Fingers turn this ring to set a bearing on a compass; it carries the degree scale and holds the dial together. Datum: the plate's top, on which it rubs, z = 0; dial axis; north at 0°; mm.

- Plate bore Ø50. Fixed index points at radius 28.8, z = 7.1, on posts that come in to radius 27.9.
- Retaining ring from below: a 1° cone, Ø49 at z = 4.2, ending at z = 5.7. Four barbs, 0.4 proud, 4.4 wide and 1.2 high, at 0°, 90°, 180° and 270°, hold on faces at z = 4.2. They must release for cleaning. A notch 45° clockwise, open upward from z = 0.3, 6.6 wide there and widening 1° a side, makes room for the pinion and must key the retaining ring to this one.
- Capsule: flange Ø42.5, z = 3.2 to 4.3, with a tongue 3 wide to radius 22.3 at north; cover Ø41.5 up to z = 5.3.
- Toothed disc Ø45.3, up to z = 3.
- Pinion, 45° clockwise at radius 23.65: gear Ø3.25 up to z = 3, stem Ø1.9 up to z = 7.5, turned from above.
- Mirror at z = 10.5.

Torque up to 80 N·mm, sun and rain, 50,000 a year.

Sun and rain point to ASA. At this volume an injection mould forms flutes, scale and socket together, with four slides for the windows.

The ring is Ø55 and 8 high, 2.5 below the mirror. Its 36 flutes, 0.5 deep, give grip. The face slopes 10°, which brings the outer ends of the ticks to z = 7.1, level with the index points, so the eye's position does not matter. There are 180 ticks, one every 2°.

Below, a 1° socket takes the retaining ring's cone without play. Each barb rests on the sill of a window 4.8 wide. The windows go right through, so all four barbs can be pressed in from outside to open the dial.

A lip with a 39 mm opening stops the capsule's cover, and a 3.1 mm keyway at north takes its tongue. The pinion has its own boss, 6.6 wide at its foot and flared 1° a side to wedge in the retaining ring's notch, with a 3.7 mm pocket and a 2 mm bearing hole that opens in the face.

The model, in CadQuery:

```python
"""Bezel, with z = 0 on the plate's top.

Sizes that end in _Z, and the z of spigot_r, count from the plate's underside, PLATE_T lower.
"""

from math import cos, radians, sin, tan
import cadquery as cq

DRAFT = 1
LEAN = tan(radians(DRAFT))
CLOSE_PLAY = 0.2
END_PLAY = 0.4
GLUE = 0.1
TICK_W, TICK_DEPTH = 0.3, 0.25
FINE_DEPTH = 0.15  # only a default; this ring's lines are cut to TICK_DEPTH
PLATE_T = 5
BORE_D = 50
BEZEL_SCALE = (180, {45: 4.5, 5: 2.6, 1: 1.4})
SPIGOT_Z = 10.7
HOOKS = 4
HOOK_Z = 9.2
HOOK_BARB = 0.4
BARB_W = 4.4
BARB_H = 1.2
JOURNAL_R = (BORE_D - CLOSE_PLAY) / 2
BEZEL_D, BEZEL_BORE = 55, 39
BEZEL_H, SEAT_WALL, BEZEL_LEAD, PINION_BOSS_W = 8, 1.2, 1, 6.6
DIAL_R, DIAL_SLOPE, DIAL_INSET, NORTH_MARK_R = 21.5, 10, 0.9, 20.3
FLUTES, FLUTE_R, FLUTE_DEPTH, FLUTE_FOOT = 36, 2, 0.5, 1.5
FLANGE_Z = 8.2
COVER_Z = 9.3
PANE_T = 1
FLANGE_D = 42.5
TONGUE_W = 3
MODULE, DISC_TEETH, PINION_TEETH = 0.3, 150, 8
GEAR_Z = 5.3
STEM_D, STEM_HOLE = 1.9, 2
STEM_PLAY = (STEM_HOLE - STEM_D) / 2  # the teeth push the pinion out by its play, so its bearing lies that much further in
PINION_R, PINION_ANGLE = MODULE * (DISC_TEETH + PINION_TEETH) / 2 - STEM_PLAY, -45  # north-east on the bezel
PINION_POCKET = 3.7
GLAND_D = 46.7


def groove(length, width=TICK_W, depth=FINE_DEPTH):
    """A V line along +X, engraved in a face that looks down."""
    return (
        cq.Workplane("YZ")
        .polyline([(-0.6 * width, -0.2 * depth), (0.6 * width, -0.2 * depth), (0, depth)])
        .close()
        .extrude(length)
        .val()
    )


def ticks(place, parts, lengths, first=0, depth=FINE_DEPTH):
    """A scale: tick number i lies at place(i)."""
    grooves = {n: groove(length, depth=depth) for n, length in lengths.items()}
    return [grooves[max(n for n in grooves if i % n == 0)].moved(place(i)) for i in range(first, parts + 1)]


def polar(radius, angle):
    return radius * cos(radians(angle)), radius * sin(radians(angle)), 0


def spigot_r(z):
    """Radius of the slim cone on which ring and bezel fit without play."""
    return JOURNAL_R - HOOK_BARB + (HOOK_Z - z) * LEAN


def barb_window():
    """A barb catches on its sill; pressing all four in opens the dial for cleaning."""
    return (
        cq.Workplane("XY")
        .box(BEZEL_D / 2, BARB_W + END_PLAY, BARB_H + GLUE, centered=(False, True, False))
        .translate((JOURNAL_R - 2 * HOOK_BARB, 0, HOOK_Z - PLATE_T))
        .val()
    )


rim, seat = BEZEL_D / 2, FLANGE_D / 2 + GLUE
boss, under, lip, roof = (z - PLATE_T for z in (GEAR_Z + CLOSE_PLAY, FLANGE_Z, COVER_Z + PANE_T, SPIGOT_Z + CLOSE_PLAY))
brow = BEZEL_H - (rim - DIAL_R) * tan(radians(DIAL_SLOPE))
bezel = (
    cq.Workplane("XZ")
    .polyline([
        (BORE_D / 2, 0), (rim, 0), (rim - brow * LEAN, brow), (DIAL_R, BEZEL_H),  # skirt and dial
        (BEZEL_BORE / 2, BEZEL_H), (BEZEL_BORE / 2, lip), (seat, lip),  # lip over the capsule
        (seat, under), (seat + SEAT_WALL, under), (seat + SEAT_WALL + (roof - under) * LEAN, roof),
        (spigot_r(PLATE_T + roof), roof), (spigot_r(PLATE_T + BEZEL_LEAD), BEZEL_LEAD),  # socket for the ring
    ])
    .close()
    .revolve(360, (0, 0, 0), (0, 1, 0))
    .edges(cq.selectors.NearestToPointSelector((0, 0, brow)))
    .fillet(0.5)
)
window = barb_window()
bezel = bezel.cut(cq.Workplane("XY").polarArray(0, 0, 360, HOOKS).eachpoint(lambda loc: window.moved(loc)))

# Grip flutes
flute = (
    cq.Workplane("XY")
    .circle(FLUTE_R)
    .extrude(BEZEL_H)
    .rotate((0, 0, 0), (0, 1, 0), -DRAFT)
    .translate((0, 0, FLUTE_FOOT))
    .val()
)
bezel = bezel.cut(
    cq.Workplane("XY")
    .polarArray(rim + FLUTE_R - FLUTE_DEPTH, 180 / FLUTES, 360, FLUTES)
    .eachpoint(lambda loc: flute.moved(loc))
)

# The pinion's boss, clear of the disc's teeth, with its pocket and bearing
pinion_boss = (
    cq.Workplane("XY", origin=(0, 0, boss))
    .center(PINION_R, 0)
    .rect(PINION_POCKET + END_PLAY, PINION_BOSS_W)
    .extrude(roof - boss, taper=-DRAFT)
    .rotate((0, 0, 0), (0, 0, 1), PINION_ANGLE)
)
bezel = (
    bezel.union(pinion_boss)
    .cut(cq.Workplane("XY").circle(GLAND_D / 2).extrude(under))
    .faces("<Z")
    .workplane(origin=polar(PINION_R, PINION_ANGLE))
    .cboreHole(STEM_HOLE, PINION_POCKET, under)
)

# Keyway for the capsule's tongue, under north
bezel = bezel.cut(
    cq.Workplane("XY")
    .box(3 * SEAT_WALL, TONGUE_W + GLUE, lip - under, centered=(True, True, False))
    .translate((seat, 0, under))
)

# Degree scale and north mark
dial = cq.Location((rim, 0, brow), (0, 180 + DIAL_SLOPE, 0)) * cq.Location((DIAL_INSET, 0, 0))
scale = ticks(
    lambda i: cq.Location((0, 0, 0), (0, 0, 360 * i / BEZEL_SCALE[0])) * dial,
    *BEZEL_SCALE,
    first=1,
    depth=TICK_DEPTH,
)
north_mark = cq.Workplane("XY", origin=(NORTH_MARK_R, 0, BEZEL_H)).polygon(3, 2).extrude(-TICK_DEPTH)
bezel = bezel.cut(cq.Workplane("XY").newObject(scale)).cut(north_mark)

result = bezel
```
